The chassis of a tracked sprayer is welded from 30 x 30 mm square steel tube with a 2.5 mm wall, and twelve M8 bolts pass right through it to hold tank, engine bay and rear rail. Design the part that keeps each bolt, tightened to about 17 kN, from crushing the tube. Bolt heads and nuts are 13 mm across flats and bear on the tube's outer faces, some through a bracket; the holes in the tube will be drilled to suit the part. The nearest other bolt crosses at right angles, 18 mm from axis to axis, and has the same part round it. The chassis works in rain and spray chemicals, and 2,400 parts are needed a year.

A plain sleeve between the two outer faces takes the clamping force past the tube's thin walls. It is sawn from S235 tube to 30 mm, the full width of the chassis tube, so that head, nut or bracket presses on its ends.

The bore is 9 mm, which gives the M8 bolt 0.5 mm all round. With 14 mm outside, the section is 90 mm2, and 17 kN give 188 MPa, below the steel's 235. The bolt head's 13 mm lies wholly on the sleeve and the rim of its hole. Where two bolts cross 18 mm apart, two 14 mm sleeves still pass each other with 4 mm between them.

The sleeve is welded into its holes and coated with the chassis, so it can't fall out when a bolt is drawn, and the joint is closed against water. Before coating, the welds are ground flush with the tube, or head, nut and bracket would sit on the beads and not on the sleeve's ends.

The model, in OpenSCAD:

```openscad
// Deck sleeve.

$fn = 96;

deck_tube = 30;
eps = 0.01;

module ring(d, bore_d, length) {
    difference() {
        cylinder(d = d, h = length);
        translate([0, 0, -eps])
            cylinder(d = bore_d, h = length + 2 * eps);
    }
}

deck_sleeve = [14, 9, deck_tube];

ring(deck_sleeve[0], deck_sleeve[1], deck_sleeve[2]);
```
